Two parallel rods let the plate carrier of a dispenser slide 4.5 mm between two settings. Both rods are alike; a sprung ball acts on one of them.

All positions run along the rod from the yoke's front face, in mm, with the carrier fully out.

- Yoke: 0 to 8, bore 5.98; it holds the rod firmly.
- Slide block: 12.5 to 39.5, with bushes of 6.05 bore and 6 length at both ends. Pushed in, the yoke meets the block. Pulled out, the rod itself must stop at the block's far face.
- Ball: 2.5 diameter, 8 N, at the block's middle, 26. It must hold the carrier against either stop without play.
- Load on the pair: 7 N, 80 in front of the block.
- With the carrier in, the drive belt begins at 46.5.
- Splashes of buffer are possible; 4 to 40 °C.
- Volume: 600 rods a year.

Accuracy here comes from the bar: ground 6 mm stock to h6 slides in the bushes and presses into the yoke as bought. Only the grooves and end bevels are turned. 17-4PH stainless resists both the ball's pressure and buffer, and in condition H1150 it can still be cut.

A groove 4 mm in diameter, from 39.4 to 40.2 mm, takes a retaining clip that stops against the block's far face. The rod ends at 42 mm, which leaves 1.8 mm behind the groove.

The two ball notches are centred at 21.3 and 26.2 mm, 4.9 apart for a travel of 4.5. Each thus lies 0.2 mm past its stop, and the ball, pressing on the notch's edge, keeps pushing the carrier against it. Neither notch ever enters a bush.

The notches leave 5 mm of diameter. Even with the full bending moment there, the stress is 7 x 80 / 2 / 12.3 = 23 MPa.

The part in OpenSCAD (millimetres):

```openscad
// Shift rod.

$fn = 96;

DETENT_W = 1.6;
DETENT_LEAD = 0.2;
CARRIAGE_W = 27;
SHIFT = 4.5;
SHUTTLE = [CARRIAGE_W, 60, 14];
YOKE = [8, 60, 12];
SHIFT_ROD_D = 6;
SHIFT_ROD_L = 42;

// A rectangle between limits.
module span(a0, a1, b0, b1) {
    translate([a0, b0])
        square([a1 - a0, b1 - b0]);
}

ROD_CLIP = YOKE[0] + SHIFT + SHUTTLE[0];
ROD_BALL = YOKE[0] + SHIFT + SHUTTLE[0] / 2;
ROD_GROOVES = [
    [ROD_CLIP + 0.3, 0.8, 2],  // for a DIN 6799 4 clip
    [ROD_BALL + DETENT_LEAD, DETENT_W, 2.5],  // two notches
    [ROD_BALL - SHIFT - DETENT_LEAD, DETENT_W, 2.5]
];
SHIFT_ROD = [
    [0, 0],
    [2.7, 0],
    [SHIFT_ROD_D / 2, 0.5],
    [SHIFT_ROD_D / 2, SHIFT_ROD_L - 0.5],
    [2.7, SHIFT_ROD_L],
    [0, SHIFT_ROD_L]
];

module turned(profile, grooves) {
    rotate_extrude()
        difference() {
            polygon(profile);
            for (g = grooves) {
                z = g[0];
                width = g[1];
                r = g[2];
                span(r, r + 2, z - width / 2, z + width / 2);
            }
        }
}

turned(SHIFT_ROD, ROD_GROOVES);
```
